We need the bar that a motor's brushes run on. Three make a ring 6 mm across on an insulating core 5 mm across, which is moulded round them.

Take positions from the rear face of the rotor's laminations. Two opposite brushes, 2.5 mm wide round the ring, touch it from 6.85 to 10.35. They must never both touch one bar. A single 0.45 mm winding wire crosses each bar's middle at 4.0, just outside the 6 mm diameter, and must be trapped and fused there. A suppressor ring, 6.2 mm inside and 9.4 outside, has its front face at 5.1 and is soldered to all three bars.

At 20,200 rpm a bar must not lift. Stall current is 25 A. Three to a motor comes to 6,000,000 a year.

Copper strip, 0.5 mm thick, is blanked and formed, so track, hook and anchors are one piece with no joint in the current's path.

The track is 5.7 mm long and covers the brushes' 3.5 with room at both ends. A 0.35 gap to the next bar leaves it 113° of arc. Opposite brushes have 131° between their edges, so they can't meet on one bar.

In front, a hook 1.2 mm wide folds back over the wire. Closed, it leaves a 0.5 slot for the 0.45 wire. Its tip ends level with the track's front edge, at radius 3.5 to 4, where the suppressor's face meets it for soldering.

Three anchors dive into the core at 40°: two beside the hook and a 2 mm one behind. They dovetail the bar at both ends. It weighs about 0.18 g and pulls 1.95 N at full speed, which they carry easily.

The model, in CadQuery:

```python
"""Segment. A third of the brush track, with three anchors. Its hook stands open for the winder, and is then closed and fused on the wire; here it is drawn closed.
z = 0 is the track's front edge, 5.1 behind the laminations' rear face, and z runs rearward."""

import math
import cadquery as cq

TEETH = 3
CORE_D = 17.5
COMM_D, SEGMENT_T, SEGMENT_GAP = 6, 0.5, 0.35
TRACK_L = 5.7
HOOK_W, HOOK_L, HOOK_GAP = 1.2, 1.1, 0.5
ANCHOR_L, ANCHOR_SLOPE, ANCHOR_R = 1, 40, 0.4  # tangs that dive into the core and dovetail a bar at both ends
ANCHOR_SLIT, ANCHOR_ROOT_W, ANCHOR_TIP_W, REAR_ANCHOR_W = 0.25, 1.2, 0.5, 2  # two beside the hook, and one behind the track
COMM_CORE_D = COMM_D - 2 * SEGMENT_T
SLOT_ANGLE = 180 / TEETH


def polar(r, angle):
    return r * math.cos(math.radians(angle)), r * math.sin(math.radians(angle))


def rotor_sector(gap, length):
    """The share of one tooth or segment about x, less half a gap on each side."""
    apex = gap / 2 / math.sin(math.radians(SLOT_ANGLE))
    x, y = polar(2 * CORE_D, SLOT_ANGLE)
    return cq.Workplane("XY").polyline([(apex, 0), (apex + x, -y), (apex + x, y)]).close().extrude(length)


def anchor(way, length=ANCHOR_L):
    """Section in radius and z of an anchor that leaves the track forward (-1) or rearward (1)."""
    edge = TRACK_L * (way > 0)

    def bend(radius, angle):
        r, z = polar(radius, angle)
        return COMM_CORE_D / 2 - ANCHOR_R + r, edge + way * z

    def tip(r, radius):
        corner = radius * math.tan(math.radians(ANCHOR_SLOPE / 2))
        return r - (length - corner) * math.tan(math.radians(ANCHOR_SLOPE)), edge + way * length

    inner, outer = ANCHOR_R, ANCHOR_R + SEGMENT_T
    return (
        cq.Workplane("XZ")
        .moveTo(*bend(inner, 0))
        .threePointArc(bend(inner, ANCHOR_SLOPE / 2), bend(inner, ANCHOR_SLOPE))
        .lineTo(*tip(COMM_CORE_D / 2, inner))
        .lineTo(*tip(COMM_D / 2, outer))
        .lineTo(*bend(outer, ANCHOR_SLOPE))
        .threePointArc(bend(outer, ANCHOR_SLOPE / 2), bend(outer, 0))
        .close()
    )


def tongue(section, plan):
    """A part of a bar's shell about x, from its section in radius and z, and its outline in y and z."""
    strip = section.revolve(2 * SLOT_ANGLE, (0, 0, 0), (0, 1, 0)).rotate((0, 0, 0), (0, 0, 1), -SLOT_ANGLE)
    return strip.intersect(plan.extrude(2 * COMM_D))


fold, slit = HOOK_GAP / 2, HOOK_W / 2 + ANCHOR_SLIT
hook_r = COMM_D / 2 + fold
closed_hook = (
    cq.Workplane("XZ")
    .moveTo(hook_r - fold - SEGMENT_T, 0)
    .lineTo(hook_r - fold - SEGMENT_T, -HOOK_L)
    .threePointArc((hook_r, -HOOK_L - fold - SEGMENT_T), (hook_r + fold + SEGMENT_T, -HOOK_L))
    .lineTo(hook_r + fold + SEGMENT_T, 0)
    .lineTo(hook_r + fold, 0)
    .lineTo(hook_r + fold, -HOOK_L)
    .threePointArc((hook_r, -HOOK_L - fold), (hook_r - fold, -HOOK_L))
    .lineTo(hook_r - fold, 0)
    .close()
)
front_plan = (
    cq.Workplane("YZ")
    .polyline([(slit, 0), (slit, -ANCHOR_L), (slit + ANCHOR_TIP_W, -ANCHOR_L), (slit + ANCHOR_ROOT_W, 0)])
    .close()
)
hook = tongue(closed_hook, cq.Workplane("YZ").rect(HOOK_W, TRACK_L))
rear_anchor = tongue(anchor(1), cq.Workplane("YZ").rect(REAR_ANCHOR_W, 4 * TRACK_L))
front_anchor = tongue(anchor(-1), front_plan)

segment = (
    cq.Workplane("XY")
    .circle(COMM_D / 2)
    .circle(COMM_CORE_D / 2)
    .extrude(TRACK_L)
    .intersect(rotor_sector(SEGMENT_GAP, TRACK_L))
    .union(hook)
    .union(rear_anchor)
    .union(front_anchor)
    .union(front_anchor.mirror("XZ"))
)

result = segment
```
